Behind a table robot's base, cables and air enter through one removable panel, and the encoder batteries sit behind a second one, which must open by itself. This housing holds both. Seen from the waist axis at table level, it bridges from the base's back, 88 mm behind the axis, to the panels at 141 mm. The base offers flat flanks 68 mm to each side, with M4 threads 94 mm behind the axis at heights of 73 and 108 mm. The panels are 68 and 62 mm wide and 104 mm high, start 9 mm above the table, and take M3 screws near their corners. The sockets' bodies are 33.3 mm thick and reach inward through the first panel. A bottom plate closes the underside at 3.5 mm. Plugs are pulled by hand, indoors; 1,500 a year.

Two panels side by side need a stiff frame round them, and the base already gives two flanks to hold it. One sheet does this: a back, two sides and a lid folded forward, in 2 mm DC01 with 2 mm bend radii. The sides lap over the flanks, which makes the box 140 mm wide, and two M4 screws hold each.

The back has one window of 56 by 86 mm for the sockets and one of 52 by 86 mm for the batteries. The strips above and below them carry eight clinch nuts, since 2 mm of steel is too thin for a lasting M3 thread that fitters open again and again.

The lid lies over the sides with a 0.5 mm seam, so no corner has to be welded. Laser and press brake need no special tools at this number. The box is tumbled and painted, but for a circle of 10 mm on the outside, round the lower M4 hole on the sockets' side. Painted all over, it would have no sure path to earth, though the wires behind the sockets carry 200 V. In the circle a serrated washer, 8 mm across, bites into bare steel under the screw's head. That screw goes into the base's bare thread without thread locker, and joins the box to the earthed base.

The model, in FreeCAD:

```python
"""Connector box. A back with two sides and a lid folded forward."""

import FreeCAD as App
import Part
from FreeCAD import Vector


def grid(us, vs):
    return [(u, v) for u in us for v in vs]


SHEET = 2
BEND_RADIUS = 2
CLEAR = {3: 3.4, 4: 4.5, 5: 5.5, 6: 6.6, 8: 9}
CLINCH_HOLE = 4.2  # for M3 self-clinching nuts and standoffs
BASE_BACK = -88
BOTTOM_RECESS = 3.5
BOX_BACK, BOX_HALF, BOX_TOP = -141, 70, 118
BOX_SCREWS = grid((-94,), (73, 108))  # outside, a 10 mm circle round the lower hole at +y stays free of paint: its screw earths the box
PANEL_WINDOW = (5, 61, 18, 104)
HATCH_WINDOW = (-61, -9, 18, 104)
PANEL_SCREWS = grid((3, 59), (13, 109))
HATCH_SCREWS = grid((-59, -11), (13, 109))

bend, depth = BEND_RADIUS + SHEET, BASE_BACK - BOX_BACK


def rounded(solid, r, middles):
    """Fillets the edges that have their middles at these points."""
    return solid.makeFillet(r, [e for e in solid.Edges
                                if any(e.CenterOfMass.distanceToPoint(m) < 0.001 for m in middles)])


def back_and_sides(inset):
    """The block within the back and sides, drawn `inset` further in."""
    x, y = BOX_BACK + inset, BOX_HALF - inset
    height = BOX_TOP - bend - 0.5 - BOTTOM_RECESS
    block = Part.makeBox(BASE_BACK - x, 2 * y, height, Vector(x, -y, BOTTOM_RECESS))
    middle = BOTTOM_RECESS + height / 2
    return rounded(block, bend - inset, [Vector(x, -y, middle), Vector(x, y, middle)])


def lid_bend(inset):
    """The block under the bend from back to lid, drawn `inset` further in."""
    x, top = BOX_BACK + inset, BOX_TOP - inset
    y, bottom = BOX_HALF - bend - 0.5, BOX_TOP - 8
    block = Part.makeBox(BASE_BACK - x, 2 * y, top - bottom, Vector(x, -y, bottom))
    return rounded(block, bend - inset, [Vector(x, 0, top)])


def window(bounds, r):
    """A milled rectangle (y0, y1, z0, z1) with round corners, through the back."""
    y0, y1, z0, z1 = bounds
    block = Part.makeBox(SHEET, y1 - y0, z1 - z0, Vector(BOX_BACK, y0, z0))
    return rounded(block, r, [Vector(BOX_BACK + SHEET / 2, y, z) for y, z in grid((y0, y1), (z0, z1))])


walls = back_and_sides(0).cut(back_and_sides(SHEET))
lid = lid_bend(0).cut(lid_bend(SHEET))

length = depth - bend - 2
plates = [Part.makeBox(length, 2 * BOX_HALF, SHEET, Vector(BASE_BACK - length, -BOX_HALF, BOX_TOP - SHEET))]
for y in (BOX_HALF - SHEET, -BOX_HALF):
    plates.append(Part.makeBox(length, SHEET, bend, Vector(BASE_BACK - length, y, BOX_TOP - SHEET - 0.5 - bend)))
part = walls.multiFuse([lid] + plates).removeSplitter()

cuts = [window(PANEL_WINDOW, 3), window(HATCH_WINDOW, 1)]
for y, z in PANEL_SCREWS + HATCH_SCREWS:
    cuts.append(Part.makeCylinder(CLINCH_HOLE / 2, SHEET, Vector(BOX_BACK, y, z), Vector(1, 0, 0)))
for x, z in BOX_SCREWS:
    cuts.append(Part.makeCylinder(CLEAR[4] / 2, 2 * BOX_HALF, Vector(x, -BOX_HALF, z), Vector(0, 1, 0)))
for tool in cuts:
    part = part.cut(tool)

result = part.removeSplitter()
Part.show(result)
```
